A tubular guard keeps feet and trolleys off the pipes beside a cabinet, and this piece joins it to the cabinet's frame. Measured from the midpoint between the guard's two arms, the arms are mild steel tubes, 30 mm square and centred 273.5 mm to each side. They butt against the piece's outer face. Its inner face lies on a frame tube that reaches 18 mm below the arms' centre line and 32 mm above it. The tube has three M6 threads on that line, at 208.5 mm one way and at 1.5 and 211.5 mm the other. It ends 248.5 mm out on the side of the single thread; from there a steel corner post, flush with it, lies behind the arm. Knocks press the guard inward; a careless pull may draw it outward with 300 N, shared by both arms. Indoor use, 30 a year.

Inward knocks only press this piece flat against the frame tube and the corner post, so the outward pull decides it. Each arm then pulls with 150 N, up to 65 mm beyond the nearest screw: 9750 N mm. In flat bar 30 mm high, a 6.6 mm screw hole leaves 23.4 mm. At 5 mm thick that gives 100 MPa, comfortable for mild steel; 3 mm would reach 278 MPa and bend for good.

The bar is as high as the arms, and 577 mm long so that it ends flush with their outer sides. Mild steel welds straight to them. It is sawn from stock and drilled with three clearance holes at the tube's threads. The middle hole is 1.5 mm off centre, so the bar has a right way round.

CAD program (FreeCAD, mm):

```python
"""Guard bar."""

import FreeCAD as App
import Part
from FreeCAD import Vector

GUARD_TUBE = 30
GUARD_Y = (10, 587)
GUARD_BAR_T = 5
GUARD_BOLT_Y = (90, 300, 510)
CLEAR = {3: 3.4, 4: 4.5, 5: 5.5, 6: 6.6, 8: 9, 10: 11, 16: 17.5}  # ISO 273, by the screw's size
UP = Vector(0, 0, 1)

GUARD_L, GUARD_MID = GUARD_Y[1] - GUARD_Y[0], sum(GUARD_Y) / 2
t = GUARD_BAR_T
hole = CLEAR[6]
points = [(GUARD_MID - y, 0) for y in GUARD_BOLT_Y]

bar = Part.makeBox(GUARD_L, GUARD_TUBE, t, Vector(-GUARD_L / 2, -GUARD_TUBE / 2, 0))
holes = [Part.makeCylinder(hole / 2, t + 2, Vector(x, y, -1), UP) for x, y in points]

result = bar.cut(holes)
Part.show(result)
```
